Forty times a year a battery box with an opening of 791 × 392 mm has to be closed against splash, and against 7 kPa of gas if a cell vents. Lid and box meet on flat flanges of 831 × 432 mm outside, which stand 2 mm apart when shut. From the opening's centre, M5 screws pass at y = ±208 in five places 190 mm apart, and at x = ±407.5 with y = ±60 and ±100; the lid comes off for service and must seal again.

Two ways offer themselves: a strip laid inside the screws, or a full frame with holes for them. A strip has a joint to leak and can wander while the lid is lowered. I choose the frame, cut in one piece from closed-cell foam, so water cannot soak through it.

It covers the whole flange, 20 mm wide. The 10 mm screw holes lie nearer its outer edge, so 7 mm of unbroken foam remains between them and the box's inside.

The sheet is 3 mm thick when free and is squeezed by a third into the 2 mm gap. That lets it follow small waves in welded flanges. But foam alone doesn't hold that gap: with plain 5.5 mm holes and no stop, screws pulled tight crush it far beyond a third, and the lid bows between them. So each of the eighteen holes is 10 mm wide and takes two steel M5 washers, 10 mm outside and 1 mm thick, as a 2 mm stop. The frame is stuck to the lid, and a smear of silicone sticks the washers to each other and to the lid too, so none drops into the battery when the lid comes off. The screws are first tightened while it is wet, which centres the washers and leaves only a film. A laser cuts the frame and all eighteen holes at once, without a die, which suits 40 a year.

CAD program (CadQuery, mm):

```python
"""Battery gasket. 3 thick when free."""

import cadquery as cq

BOTH = (1, -1)


def four(x, y):
    return [(sx * x, sy * y) for sx in BOTH for sy in BOTH]


def oblong(w, h, r, thickness):
    """A plate on z = 0 with rounded corners."""
    return cq.Workplane("XY").rect(w, h).extrude(thickness).edges("|Z").fillet(r)


MODULE = (194, 384, 255)
MODULE_GAP = 3
MODULE_PITCH = MODULE[0] + MODULE_GAP
MODULE_XS = [(k - 1.5) * MODULE_PITCH for k in range(4)]
BOX_T = 2
BOX_X, BOX_Y = MODULE_XS[-1] + MODULE[0] / 2 + MODULE_GAP + BOX_T, MODULE[1] / 2 + 4 + BOX_T
COLLAR_W = 18
GASKET_T = 2
STOP_D = 10  # each screw hole takes two steel M5 washers, 10 x 1, which hold the flanges GASKET_T apart
CLAMP_Y = 80
PACK_SCREWS = [p for y in (CLAMP_Y - 20, CLAMP_Y + 20) for p in four(BOX_X + 10, y)] + [
    (k * 190, s * (BOX_Y + 10)) for k in range(-2, 3) for s in BOTH
]

mouth = oblong(2 * (BOX_X - BOX_T), 2 * (BOX_Y - BOX_T), 2, GASKET_T)
screw_holes = cq.Workplane("XY").pushPoints(PACK_SCREWS).circle(STOP_D / 2).extrude(GASKET_T)

result = (
    oblong(2 * (BOX_X + COLLAR_W), 2 * (BOX_Y + COLLAR_W), 10, GASKET_T)
    .cut(mouth)
    .cut(screw_holes)
)
```
